- Job: carry one guide roller of a forklift mast on the side of a rail or carriage plate.
- Datum: the face of that plate. It has a 25 mm hole and is 16 thick (20 on the carriage). The rail's back must stay flush, as other parts slide there; behind the carriage plate nothing does.
- Roller: inner ring 35 bore, 20 wide; outer ring 88.7 x 28, standing 4 past the inner ring on each side. Both sides are hollow out to 64 diameter.
- Load: 18 kN across the stub.
- Facing rail: its web lies 31 from the datum. A plastic wear plug, 24 diameter and 14.7 long, on 2 mm of shims, must stop 0.3 short of it and take side thrust.
- The roller must come off for replacement.
- Quantity: 1,600 a year.

Everything here is round about one axis, so the stub is turned from bar. S355 welds well to mast steel.

A 24.9 mm shank sits in the plate's hole. Its end has a 5 mm bevel for a groove weld, which is ground flush on the rail. In the carriage's 20 mm plate the shank ends 4 below the back, so there the groove is welded inside the hole and left unground. On the roller side, a 50 mm collar takes a 4 mm fillet weld. That weld reaches 58 across and fits in the roller's hollow. The collar is 5.5 thick, which holds the roller's outer ring 1.5 off the plate.

The load acts 15.5 from the plate, giving 279 N m, or about 50 MPa of bending in the fillet weld alone. At the collar, the solid 35 mm seat sees 43 MPa.

A circlip holds the inner ring. The seat is 0.012 over 35 for a light press fit. A 24 mm bore, 15 deep, takes shims and plug, so side play is set without touching the roller.

The part in CadQuery (millimetres):

```python
"""Roller stub. Its collar takes a 4 mm fillet weld under the roller's hollow side; the bevel on its shank a groove weld, ground flush on the rail."""

import cadquery as cq

LEAD_IN = 0.5
SHAFT_GRIP = 0.006
RAIL_T = 16
ROLLER_BORE = 35
RACE_W = 20
STUB_D, STUB_COLLAR, STUB_SHOULDER, STUB_LEN, STUB_SHANK, CLIP_GROOVE = ROLLER_BORE + 2 * SHAFT_GRIP, 50, 5.5, 29, 25, 33
PLUG_D = 24
PLUG_SEAT = 14

clip, shank = STUB_SHOULDER + RACE_W, STUB_SHANK - 0.1
groove = cq.Workplane("XY", origin=(0, 0, clip)).circle(STUB_COLLAR / 2).circle(CLIP_GROOVE / 2).extrude(1.6)  # DIN 471 groove

stub = (
    cq.Workplane("XY")
    .circle(shank / 2).extrude(-RAIL_T)
    .faces(">Z").workplane().circle(STUB_COLLAR / 2).extrude(STUB_SHOULDER)
    .faces(">Z").workplane().circle(STUB_D / 2).extrude(STUB_LEN - STUB_SHOULDER)
    .cut(groove)
    .faces(">Z").workplane().circle(PLUG_D / 2).cutBlind(PLUG_SEAT - STUB_LEN)
    .faces(">Z").edges().chamfer(LEAD_IN)
    .faces("<Z").edges().chamfer(5)
)

result = stub
```
